A track unit is kept from rearing by a sprung rod. The rod, 19.05 mm in diameter, slides through a 26 mm hole in a steel plate 4.76 mm thick, and a coil spring pushes on the plate. Design what goes between spring, plate and rod.

The plate is the floor of a folded channel, 50.8 mm wide inside, with 8 mm inside bend radii; the hole is central. The spring is 37 mm outside, of 6.65 mm wire, and presses with 730 N at rest; when the unit noses right down it is just slack. At full stroke a steel sleeve inside it, 22.23 mm outside, lands on your part, and the total force reaches 10.1 kN. A rubber damper bears on the plate's far face. The rod swings about 1° as it slides.

Wet, gritty, −40 °C. 3,000 a year.

The rod needs a guide, the spring a flat face and the sleeve a landing, and a flanged ring gives all three. I turn it from free-cutting steel bar and zinc plate it.

A 25.8 mm spigot centres it in the hole. It is 4.26 mm long, 0.5 mm short of the plate's far face, so the damper bears first on the plate. When the unit noses right down, the squeezed rubber swells into the hole past that 0.5 mm and can lift the ring slightly; the spring seats it again as the unit comes back. The spring keeps the ring in place with no fastening: even when just slack, it leaves the spigot no room to climb out.

The flange is 34 mm across because the channel's floor is flat for only 34.8 mm between its bends. Being 4 mm thick, it lifts the wider spring clear of them.

The bore is 19.5 mm, which lets the rod slide and swing 1° without binding and still leaves a ledge for the sleeve. Even if that ledge took all 10.1 kN, it would see 10,100 / 89.5 = 113 MPa. Shear through the flange at the hole's edge is 10,100 / (π × 26 × 4) = 31 MPa.

The model, in FreeCAD:

```python
"""Spring seat."""

import FreeCAD as App
import Part
from FreeCAD import Vector

PLATE = 4.76
EYE_D = 26
SEAT_D = 34
SEAT_H = 4

SEAT_STEPS = [(EYE_D / 2 - 0.1, -PLATE + 0.5), (EYE_D / 2 - 0.1, 0), (SEAT_D / 2, 0), (SEAT_D / 2, SEAT_H)]
SEAT_BORE = 19.5

# Half of the section, as (radius, height), turned about Z
section = [(SEAT_BORE / 2, SEAT_STEPS[0][1]), *SEAT_STEPS, (SEAT_BORE / 2, SEAT_H)]
points = [Vector(r, 0, z) for r, z in section]
profile = Part.Face(Part.makePolygon(points + [points[0]]))
seat = profile.revolve(Vector(0, 0, 0), Vector(0, 0, 1), 360)

result = seat
Part.show(result)
```
